Between the first gear and the roller gear of a robot vacuum's brush drive, an idler is needed that turns on a fixed 2 mm steel pin between thrust faces 7.4 mm apart. Both neighbours are nylon, module 0.6, 20° and shifted by +0.3: the roller gear has 26 teeth at 18.6 mm and spans 1.3 to 5.4 mm from the lower thrust face, and the first gear's pinion has 12 teeth at 14.4 mm and spans 1.1 to 7.3 mm, over a 22.7 mm wheel that fills the space below 1.1 mm. It runs greased at about 800 rpm, a jam puts 0.15 N·m on the roller gear, and the yearly need is 100,000.

The centres fix the teeth: 2 × 18.6 / 0.6 − 26 = 36, and the 14.4 mm side agrees. A shift of −0.3 matches the neighbours at standard centres. Acetal runs well against nylon, and moulding forms teeth and bore together.

The first gear's wheel reaches 11.35 mm toward this pin. Teeth over the gear's whole length would hit it, so the toothed rim starts 1.5 mm above the lower thrust face, clearing the wheel by 0.4 mm. Only a 5 mm hub continues down beside it, with about 0.5 mm to spare.

The rim is 5.8 mm wide, of which 3.9 mm meets the roller gear. At the peak, 150 / 7.8 = 19 N acts there; with a form factor of 0.33 the root sees about 25 MPa.

A recess 3.4 mm deep leaves a 2.4 mm web and evens out the wall, so the teeth shrink round. The gate's scar lies in it, clear of the thrust face. The 2.12 mm bore is 7.2 mm long, which leaves 0.2 mm of end play.

The model, in build123d:

```python
"""Idler gear. It turns about z, and the lower thrust face lies at z = 4.3."""

import math
from functools import cache
from build123d import *

DRAFT = 0.5
GAP = 0.3
LEAD = 0.4  # lead-in chamfers
SHIFT, BACKLASH, PRESSURE_ANGLE = 0.3, 0.16, 20
IDLER = (0.6, 36)
PIN_D = 2
CASE_FLOOR = 2
CASE_TOP = 12
GEAR_Z0 = CASE_FLOOR + 0.4
GEAR_Z1 = CASE_TOP - 0.4
PIN_BOSS_L = 2
IDLER_WEB_Z = GEAR_Z1 - 3.4
ROLLER_TEETH_Z = (5.6, 9.7)
CUT = Mode.SUBTRACT


def polar(r, angle, centre=(0, 0)):
    return centre[0] + r * math.cos(math.radians(angle)), centre[1] + r * math.sin(math.radians(angle))


def discs(d, *places):
    with BuildSketch() as outline:
        with Locations(*(places or [(0, 0)])):
            Circle(d / 2)
    return outline.sketch


def profile(*steps):
    """A closed outline of lines; a step of two points is an arc through the first to the second."""
    here, edges = steps[0], []
    for step in (*steps[1:], steps[0]):
        if isinstance(step[0], tuple):
            edges.append(Edge.make_three_point_arc(here, *step))
            here = step[1]
        elif math.dist(step, here) > 1e-6:
            edges.append(Edge.make_line(here, step))
            here = step
    with BuildSketch() as outline:
        add(Face(Wire(edges)))
    return outline.sketch


def drawn(outline, z0, z1, draft=DRAFT):
    """An outline extruded from z0 to z1, narrowing on its way by the draft."""
    solids = []
    for face in outline.faces():
        solid = Solid.extrude(Pos(0, 0, z0) * face, (0, 0, z1 - z0))
        if draft:
            walls = [f for f in solid.faces() if abs(f.normal_at().Z) < 0.5]
            solid = solid.draft(walls, Plane((0, 0, z0), z_dir=(0, 0, z1 - z0)), draft)
        solids.append(solid)
    return Part(solids)


def pad(outline, z0, z1, draft=DRAFT):
    add(drawn(outline, z0, z1, draft))


def pocket(outline, z0, z1, draft=DRAFT):
    add(drawn(outline, z0, z1, draft), mode=CUT)


def turned(*steps):
    """A profile in (radius, z), revolved about z."""
    with BuildPart() as body:
        revolve(Plane.XZ * profile(*steps), Axis.Z)
    return body.part


def lead_in(d, z, way, *places, size=LEAD):
    """Chamfers the mouths of bores that run up (way 1) or down (way -1) from z."""
    cone = turned((0, z), (d / 2 + size, z), (d / 2 - 0.1, z + way * (size + 0.1)), (0, z + way * (size + 0.1)))
    add([Pos(*place) * cone for place in places or [(0, 0)]], mode=CUT)


@cache
def teeth(gear, shift):
    """Involute teeth. A pinion has a tooth on the x axis, a wheel a gap."""
    module, count = gear
    pressure = math.radians(PRESSURE_ANGLE)
    pitch_r = module * count / 2
    base_r, tip_r, root_r = pitch_r * math.cos(pressure), pitch_r + module * (1 + shift), pitch_r - module * (1.25 - shift)
    thickness = module * (math.pi / 2 + 2 * shift * math.tan(pressure) - BACKLASH)
    foot_r, pitch = max(base_r, root_r), 360 / count

    def half(r):
        roll = math.acos(min(1, base_r / r))
        return math.degrees(thickness / (2 * pitch_r) + math.tan(pressure) - pressure - math.tan(roll) + roll)

    radii, steps = (foot_r, (foot_r + tip_r) / 2, tip_r), []
    for k in range(count):
        middle = pitch * (k + 0.5 * (shift < 0))
        up, down = ([polar(r, middle + side * half(r)) for r in radii] for side in (-1, 1))
        steps += [polar(root_r, middle - half(foot_r)), up[0], (up[1], up[2]), down[2], (down[1], down[0]), polar(root_r, middle + half(foot_r))]
    return profile(*steps)


def gear_bore(z0, z1, d=PIN_D + 0.12):
    pocket(discs(d), z0, z1, 0)
    lead_in(d, z0, 1, size=GAP)


def gear_web(gear, hub_d, z0, z1):
    """Cores a wheel out between its hub and its rim."""
    pocket(discs(gear[0] * (gear[1] - 8)) - discs(hub_d), z0, z1, 0)


z0, z1 = GEAR_Z0 + PIN_BOSS_L, ROLLER_TEETH_Z[0] + 0.2
with BuildPart() as gear:
    pad(teeth(IDLER, -SHIFT), z1, GEAR_Z1, 0)
    pad(discs(5), z1, z0)
    gear_web(IDLER, 6, GEAR_Z1, IDLER_WEB_Z)
    gear_bore(z0, GEAR_Z1)

result = gear.part
```
